A wheeled power station's case has four upright corners, and one post design should fit them all. Base and top plate lie 413 mm apart; their corners are rounded to 10 mm, and an M5 screw comes through each plate 10 mm from both edges. Wall panels of 1.5 mm sheet must lie flush with the corner: they begin 16.3 mm from it and have M4 screws 25 mm from it, at 27, 117, 207, 297 and 387 mm above the base. Two people lift the 58 kg station by its handles, which with a jerk puts about 285 N of pull on each post. The case holds 380 V mains and 1000 V DC and stands outdoors on wet ground, so all metal that can be touched must be earthed; the base plate has an earth lead. 240 posts are needed each year.

With 240 posts a year, about 100 m of profile, a die pays for itself, even a hollow one with a mandrel for the closed port, and an extrusion brings the corner, the panel seats and the screw port in one section.

The outer corner has the plates' 10 mm radius and 16 mm faces. Beside them two wings are set back by 1.5 mm, so the panels end up flush with 0.3 mm of gap. The wings reach 34 mm from the corner and are 4 mm thick, which gives an M4 thread over five turns without nuts.

A 4.2 mm port runs the whole length, 10 mm from both faces, and is tapped M5 for 15 mm at each end. The inner corner's 6 mm radius is concentric with it, so 3.5 mm of wall is left round the thread there. On an M5 thread, 285 N is about 20 MPa.

The section is symmetrical about its diagonal and both wings are drilled alike, so the post fits every corner. 6063-T6 extrudes cleanly; powder coat finishes it.

The coats part the post from the earthed base plate, and it has no earth stud of its own, so by itself a chafed lead could make it live. Its M5 threads are therefore plugged while it is powder coated, and a toothed M5 washer under the base screw's head bites through the plate's coat, so that the screw earths the post.

The part in OpenSCAD (millimetres):

```openscad
// Corner post. Its outer corner stands at x = y = 0; z counts from the ground, and the base plate's upper face, on which the post stands, is at z = 73.

$fn = 96;
eps = 0.01;

PITCH = 0.8; // M5
CASE_Z = 70;
CASE_TOP = 490;
CASE_R = 10;
BASE_T = 3;
TOP_T = 4;
PANEL_T = 1.5;
POST_FACE = 16;
POST_WING = 34;
POST_PORT = 10;
PANEL_SCREW = 25;
POST_T = 4;
POST_TAP = 15;
PANEL_SCREW_ZS = [for (k = [0:4]) 100 + 90 * k];

CASE_FLOOR = CASE_Z + BASE_T;
CASE_ROOF = CASE_TOP - TOP_T;

// Points of a quarter arc about a centre, between two angles.
function arc(centre, r, from, to, steps = $fn / 4) =
    [for (k = [0:steps])
        let (a = from + (to - from) * k / steps)
        centre + r * [cos(a), sin(a)]];

module post_section() {
    inner = PANEL_T + POST_T;
    root_r = 2;
    edge_r = 6;
    polygon(concat(
        arc([CASE_R, CASE_R], CASE_R, 180, 270),
        [[POST_FACE, 0], [POST_FACE, PANEL_T], [POST_WING, PANEL_T], [POST_WING, inner]],
        arc([POST_FACE + root_r, inner + root_r], root_r, 270, 180),
        arc([POST_FACE - edge_r, POST_FACE - edge_r], edge_r, 0, 90),
        arc([inner + root_r, POST_FACE + root_r], root_r, 270, 180),
        [[inner, POST_WING], [PANEL_T, POST_WING], [PANEL_T, POST_FACE], [0, POST_FACE]]
    ));
}

module post() {
    difference() {
        translate([0, 0, CASE_FLOOR])
            linear_extrude(CASE_ROOF - CASE_FLOOR)
                post_section();

        translate([POST_PORT, POST_PORT, CASE_FLOOR - eps])
            cylinder(d = 5 - PITCH, h = CASE_ROOF - CASE_FLOOR + 2 * eps);

        // Both M5 threads are plugged during powder coating: the base screw, with a toothed washer under its head, earths the post
        translate([POST_PORT, POST_PORT, CASE_FLOOR - eps])
            cylinder(d = 5, h = POST_TAP + eps);
        translate([POST_PORT, POST_PORT, CASE_ROOF - POST_TAP])
            cylinder(d = 5, h = POST_TAP + eps);

        for (z = PANEL_SCREW_ZS) {
            translate([PANEL_SCREW, PANEL_T - eps, z])
                rotate([-90, 0, 0])
                    cylinder(d = 4, h = POST_T + 2 * eps);
            translate([PANEL_T - eps, PANEL_SCREW, z])
                rotate([0, 90, 0])
                    cylinder(d = 4, h = POST_T + 2 * eps);
        }
    }
}

post();
```
